- The deck of a low vehicle has a spare 64 mm round opening, kept for a later option. This part closes it until then.
- The deck is 3 mm steel with its top 285 mm above the floor. Four M4 threads surround the opening, on a rectangle of 60 × 74 mm centred on it.
- Carts pass overhead with their undersides at 305 mm; the cover and its screw heads must stay below that.
- Somebody may stand on it: 1000 N.
- It keeps out dust and fingers, and comes off with ordinary tools.
- 300 a year, visible from above.

Standing weight sets the thickness. With 1000 N spread over the 64 mm opening, a simply supported 2 mm disc sees about 1.24 × 1000/(π × 2²) = 99 MPa, well within S235. So the cover is a plain 2 mm disc, laser-cut, tumbled to take the burr off its edge, and powder coated.

The screws lie 47.6 mm from the centre. A diameter of 110 mm leaves 5 mm of steel outside their 4.5 mm holes and overlaps the opening by 23 mm all round, which keeps dust out without a seal. With button heads of 2.2 mm the top is at about 289 mm, 16 mm under the lowest cart. A flat disc needs no bending, and either face can be up.

The model, in FreeCAD:

```python
"""Blanking cover."""

import FreeCAD as App
import Part
from FreeCAD import Vector

BLANK_D = 110
BLANK_T = 2
BLANK_PITCH = (60, 74)
CLEAR = {3: 3.4, 4: 4.5, 5: 5.5, 6: 6.6, 8: 9, 10: 11}  # ISO 273


def grid(size, at=(0, 0)):
    """The four corners of a rectangle."""
    return [(at[0] + i * size[0] / 2, at[1] + j * size[1] / 2) for i in (-1, 1) for j in (-1, 1)]


def holes(points, d):
    """Round holes through the cover."""
    return [Part.makeCylinder(d / 2, BLANK_T + 2, Vector(x, y, -1)) for x, y in points]


cover = Part.makeCylinder(BLANK_D / 2, BLANK_T)
cover = cover.cut(holes(grid(BLANK_PITCH), CLEAR[4]))

result = cover
Part.show(result)
```
